- Two rails carry an incubator's heated chamber above the cabinet's steel deck, one on each side.
- The flat underside of the chamber floor lies 59.2 mm above the deck.
- Positions are from the cabinet's centre line and front face. The floor is flat out to 215 mm each side, and its heater covers the middle 180 mm each side.
- Insulation on the deck leaves a gap from 186 to 214 mm. Lengthwise, 18 to 492 mm is free.
- The deck has 4.5 mm holes 202 mm out, at 60 and 440 mm from the front. They can be reached only from below, once the chamber is in.
- Load on each rail: half of three shelves at 70 N and about 22 kg of chamber, fittings and water, so (210 + 216) / 2 = 213 N.
- Chamber at 45 °C, deck near 20 °C; heat lost here is wasted.
- 4,000 a year.

A rail here is also a heat bridge, so I chose 1 mm stainless 304. Over a 460 mm length it leaks 16 W/m K × 0.46 × 0.001 / 0.0592 × 25 K = 3 W. Carbon steel, at about 50 W/m K, would leak three times that.

The section is a channel, cut and folded: a 59.2 mm web with two 24 mm flanges turned outward. The upper flange is welded under the chamber floor. With its web at 188 mm it clears the heater by 8 mm and ends 3 mm before the floor's bend.

If the load sits 12 mm out on the flange, the web bends by 213 × 12 / (460 × 1² / 6) = 33 MPa, which is low for this steel.

Nobody can hold a nut inside once the chamber is in. The lower flange therefore has two tapped M4 collars, which give 2.2 mm of thread in 1 mm sheet. They lie evenly about the middle, so one piece turned round serves both sides.

The model, in CadQuery:

```python
"""Rail, with x outward from the web, y along the rail and z up from the deck.

The origin lies 188 mm out from the cabinet's centre line and 250 mm behind its front face.
"""

import cadquery as cq

DECK = 105
SHEET = 1
THIN = 0.8
COLLAR = 1.2  # height of the tapped collars
FLOOR = 165
RAIL_LENGTH, RAIL_LEG = 460, 24
RAIL_SCREWS = [(14, -380 / 2), (14, 380 / 2)]
SCREW = 4

rise = FLOOR - THIN - DECK

# The bent sheet: a block rounded outside the bends, less one rounded inside them
inside = (
    cq.Workplane("XY", origin=(SHEET, 0, SHEET))
    .box(RAIL_LEG, RAIL_LENGTH, rise - 2 * SHEET, centered=(False, True, False))
    .edges("|Y and <X")
    .fillet(SHEET)
)
rail = (
    cq.Workplane("XY")
    .box(RAIL_LEG, RAIL_LENGTH, rise, centered=(False, True, False))
    .edges("|Y and <X")
    .fillet(2 * SHEET)
    .cut(inside)
)

# Tapped collars, drawn away from the screw's head
collars = (
    cq.Workplane("XY", origin=(0, 0, SHEET))
    .pushPoints(RAIL_SCREWS)
    .circle((SCREW + SHEET) / 2)
    .extrude(COLLAR)
)
holes = (
    cq.Workplane("XY")
    .pushPoints(RAIL_SCREWS)
    .circle(SCREW / 2)
    .extrude(3, both=True)
)
rail = rail.union(collars).cut(holes)

result = rail
```
